Inside an instrument, six cables must be gripped by their jackets so that no pull reaches the solder joints. Two identical parts, one above and one below the bundle, do this. 400 parts a year.

- Bundle: five cables round a sixth, each 1.8 mm, 5.4 mm across in all. The jackets must not be cut or crushed.
- The bundle's axis runs 5 mm above a flat aluminium floor.
- The floor has two M2.5 threads, 11.5 mm apart, one on each side of the bundle. Screws 14 mm long come from above.
- Along the bundle, a bushing's flange leaves 2.6 mm on one side of the screws' centre line.
- The lower part is laid in first, then the cables, then the upper part.
- Temperature −20 to 80 °C.

Gripping without cutting calls for a fixed squeeze, not one that depends on how hard the screws are turned. The two halves therefore meet face to face round a 5 mm bore. It presses the 5.4 mm bundle by 0.4 mm, or 7%, and then the screws only clamp plastic on plastic.

Each half is 5 mm high, which puts the bore's axis at the bundle's height above the floor. The 14 mm screws pass through 10 mm of clamp and leave 4 mm in the threads.

A width of 5 mm stays just clear of the bushing's flange. The ends are rounded about the two 3 mm screw holes, for a length of 16.5 mm.

I mill the halves from acetal, which is kind to the jackets, cut the half-round groove with a ball cutter and tumble the edges. One shape serves above and below.

The model, in build123d:

```python
"""Cable clamp: one half, drawn as the lower one lies.

Z = 0 is the face where the halves meet and the height of the bundle's axis, which runs along Y.
The floor is at Z = -5. CABLE_Z and WELL are the heights of axis and floor above the instrument's underside.
"""

from build123d import *

CABLE_Z = 12
WELL = 7
M2, M25, M3 = 2, 2.5, 3
CLEAR = {M2: 2.5, M25: 3, M3: 3.8}  # clearance holes by thread size; this part uses M2.5
CLAMP_W, CLAMP_PITCH, CLAMP_BORE = 5, 11.5, 5
CLAMP_H = CABLE_Z - WELL

with BuildPart() as clamp:
    with BuildSketch():
        SlotCenterToCenter(CLAMP_PITCH, CLAMP_W)
    extrude(amount=-CLAMP_H)
    with Locations(Plane.XZ):
        Hole(CLAMP_BORE / 2)
    with GridLocations(CLAMP_PITCH, 0, 2, 1):
        Hole(CLEAR[M25] / 2)

result = clamp.part
```
